A drone's folding post has a metal spindle below and a printed plastic column round it. The column is too soft to carry the arm's bending by itself. Extend the spindle upward to take it.

Heights are from the spindle's top end, which is 34.9 mm outside with a small bevel and 32 mm in bore. The column grips whatever you provide in a 26 mm bore from 71 to 94 mm up, and pushes there sideways with 480 N at full thrust, centred at 82 mm. Below that its hollow is wider, 29 mm at 67 mm up and growing downward. Leads with a plug of 16 by 8 mm must pass up the middle. Turning moments go through a separate 6 mm pin and don't concern you, but it crosses the spindle's bore with its axis 19 mm below the top end, so stay clear of it. Make 48 a year.

The part is round throughout, so I turn it from 7075 bar and bond it into the spindle.

A spigot of 31.9 mm, 15 mm long, goes into the bore and ends 1 mm above the pin, and a shoulder sits on the spindle's end face. The moment there is 480 N x 0.082 m = 39 N m, which puts about 3.3 MPa of shear on the bond.

Above the shoulder a cone narrows from 33.9 to 26 mm within the first 12 mm, and the bore narrows with it, so the force flows without a sharp step. From there a 26 by 24 mm tube runs up to 93 mm, 1 mm short of the end of the column's seat. At the foot of that tube the moment is 480 N x 0.070 m = 34 N m on 473 mm³, or 71 MPa. The 1 mm wall is thus enough, and the 24 mm bore passes the plug, whose diagonal is 18 mm.

The model, in CadQuery:

```python
"""Post core. Bonded in the top of the spindle, it takes the arm's bending, for which the printed column is too soft."""

import cadquery as cq

BUSH_BORE = 35
SPINDLE_D, SPINDLE_BORE, SPINDLE_L = BUSH_BORE - 0.07, 32, 168
CORE_D, CORE_BORE, CORE_L, CORE_CONE, CORE_SPIGOT, CORE_MOUTH = 26, 24, 93, 12, 15, 29
LEAD_IN = 0.5
SPINDLE_PROFILE = [(SPINDLE_D / 2 - LEAD_IN, 0), (SPINDLE_D / 2, LEAD_IN), (SPINDLE_D / 2, SPINDLE_L - 1), (SPINDLE_D / 2 - LEAD_IN, SPINDLE_L)]
HUB_SPIGOT_D = SPINDLE_BORE - 0.1  # room for retaining compound
CORE_RIM = SPINDLE_PROFILE[-1][0]
CORE_TOP = [(CORE_D / 2 - 0.3, CORE_L), (CORE_D / 2, CORE_L - 0.3), (CORE_D / 2, CORE_CONE), (CORE_RIM, 2), (CORE_RIM, 0)]
CORE_FOOT = [(HUB_SPIGOT_D / 2 - LEAD_IN, -CORE_SPIGOT), (HUB_SPIGOT_D / 2, LEAD_IN - CORE_SPIGOT), (HUB_SPIGOT_D / 2, 0), (CORE_RIM, 0)]
CORE_INSIDE = [(CORE_MOUTH / 2, -CORE_SPIGOT), (CORE_MOUTH / 2, 0), (CORE_BORE / 2, CORE_CONE - 2)]

result = (
    cq.Workplane("XZ")
    .polyline([*CORE_TOP, *reversed(CORE_FOOT[:-1]), *CORE_INSIDE, (CORE_BORE / 2, CORE_L)])
    .close()
    .revolve(360, (0, 0, 0), (0, 1, 0))
)
```
